Inside the nose of a driverless vehicle, this shelf carries the main computer and a positioning unit.

- Datum: vehicle's middle line for x, front axle for y (rearward).
- Bearers: two level aluminium tubes, 30 mm wide with 2 mm walls, centred at x = ±280. They are clear from y = −227 to 209.
- Cables must rise behind the shelf, in front of a wall at y = 239.
- Computer: 3.6 kg, 300 × 190 mm, with M5 screws at x = −248 and 68, y = −33 and 133.
- Positioning unit: 0.35 kg, 100 × 80 mm, with M5 screws at x = 112 and 228, y = 50.
- Both units are changed from above, with no access for a spanner below.
- Shocks of three times the weight. Damp, as the nose is open below and drains there; 200 a year.

Four kilograms over a 530 mm gap is a light duty, so a flat sheet will do. Under three times the weight, 116 N at mid-span gives 15.4 N m. On 350 × 2 mm of sheet that is 66 MPa, and 5052-H32 takes far more. It also stands the damp unpainted.

The sheet is 590 mm wide, to the outer faces of both bearers, and runs from y = −150 to 200. That leaves the rear open for cables.

Six M5 nuts are pressed into 6.35 mm holes, so both units unscrew from above. Four 4 mm rivets fix the shelf to the bearers. The outline is laser-cut with 10 mm corners, and the nut holes are drilled to size.

Without folded edges the sheet is springy. The computer's case stiffens it over 300 mm, but whether the positioning unit sits still enough has to be tested.

The part in FreeCAD (millimetres):

```python
"""Shelf."""

import FreeCAD as App
import Part
from FreeCAD import Vector

FACE_SCREW_X = 280
NOSE_FOOT_X = FACE_SCREW_X
NOSE_TUBE = 30
SHELF_T = 2
SHELF_Y = (-150, 200)
SHELF_RIVET_Y = (-120, 170)
SIDES = (1, -1)


def corners(a, b):
    return [(i * a, j * b) for i in SIDES for j in SIDES]


def panel(width, height, radius, thickness, x=0, y=0):
    box = Part.makeBox(width, height, thickness, Vector(x - width / 2, y - height / 2, 0))
    upright = [e for e in box.Edges if abs(e.CenterOfMass.z - thickness / 2) < 1e-6]
    return box.makeFillet(radius, upright)


RIVET_D = 4.2  # the hole for a 4 mm blind rivet (ISO 15977 and 15983)
CLINCH = {5: (6.35, 8.7, 2), 6: (8.7, 11, 4)}


def plate(outline, thickness, holes=()):
    """A flat plate on z = 0; holes are (d, x, y)."""
    return outline.cut([Part.makeCylinder(d / 2, thickness + 2, Vector(x, y, -1)) for d, x, y in holes])


DECK_W = 2 * NOSE_FOOT_X + NOSE_TUBE
EAR = 16
UNITS = {  # x, y, (length, width), screws
    "Main computer": (-90, 50, (300, 190), 4),
    "Inertial unit": (170, 50, (100, 80), 2),
}


def unit_screws(name):
    (length, width), screws = UNITS[name][2:]
    return corners((length + EAR) / 2, width / 2 - 12) if screws == 4 else [(side * (length + EAR) / 2, 0) for side in SIDES]


def unit_holes():
    """The holes (d, x, y) for the units' M5 screws, for clinch nuts."""
    return [(CLINCH[5][0], UNITS[name][0] + x, UNITS[name][1] + y) for name in UNITS for x, y in unit_screws(name)]


holes = [(RIVET_D, side * NOSE_FOOT_X, y) for side in SIDES for y in SHELF_RIVET_Y]

result = plate(panel(DECK_W, SHELF_Y[1] - SHELF_Y[0], 10, SHELF_T, 0, sum(SHELF_Y) / 2), SHELF_T, holes + unit_holes())
Part.show(result)
```
